Four small plastic rollers carry a striker carriage along a rail, 8,000 a year in all. Each turns on a post, and this part is the post's bearing surface.

Measure from the lower end of the roller. The roller is 10.5 mm long with a 5.6 mm bore, and must turn freely when everything is tight. Through the post runs an M4 screw. Above the roller a brass spacer, 7 mm outside and 4.2 mm bore, is clamped against this part; below, a lock nut or a thin strip clamps it from the other end. The roller must not drop off downward.

On the front posts a rubber band 3 mm wide also loops round the part, just below the roller, and pulls 3 N on each post. It must not be cut or rub on the roller. The screw may clamp with about 1 kN. The carriage shoots forward up to 100 times a minute; indoor dust.

The screw has to be tight while the roller stays free, so the part carries the clamping force and its length sets the play. The journal is 10.7 mm long for a 10.5 mm roller, and 5.5 mm across in a 5.6 mm bore.

Below it a collar, 7 mm across and 3.3 mm long, holds the roller up. The band runs on this collar, which is 0.3 mm longer than the band is wide. Its foot has 0.3 mm chamfers.

With a 4.1 mm bore for the screw, the journal's wall is only 0.7 mm. That calls for steel. Stainless 303 turns well, needs no plating and gives the plastic a smooth surface. The upper end gets chamfers of just 0.1 mm, so that 0.5 mm of land remains: 1 kN on 7.5 mm² is 133 MPa, below yield.

The part in CadQuery (millimetres):

```python
"""Post sleeve. The roller's journal, with a collar at its foot. The post's screw clamps it against the spacer, and its length sets the roller's play.
z = 0 is the collar's foot, 3.4 below the roller's lower end when the play is shared evenly."""

import cadquery as cq

PLAY = 0.1
CHAMFER = 0.3
ROLLER_GROOVE = 8.5
ROLLER_FLANGE_T = 1
ROLLER_BORE = 5.6
ROLLER_L = ROLLER_GROOVE + 2 * ROLLER_FLANGE_T
SLEEVE_D = 7
SLEEVE_COLLAR = 3.3
JOURNAL_D, JOURNAL_L, SLEEVE_BORE, SLEEVE_EDGE = ROLLER_BORE - PLAY, ROLLER_L + 2 * PLAY, 4.1, 0.1

result = (
    cq.Workplane("XY")
    .circle(SLEEVE_D / 2)
    .extrude(SLEEVE_COLLAR)
    .faces(">Z")
    .workplane()
    .circle(JOURNAL_D / 2)
    .extrude(JOURNAL_L)
    .faces(">Z")
    .workplane()
    .hole(SLEEVE_BORE)
    .faces("<Z")
    .edges()
    .chamfer(CHAMFER)
    .faces(">Z")
    .edges()
    .chamfer(SLEEVE_EDGE)
)
```
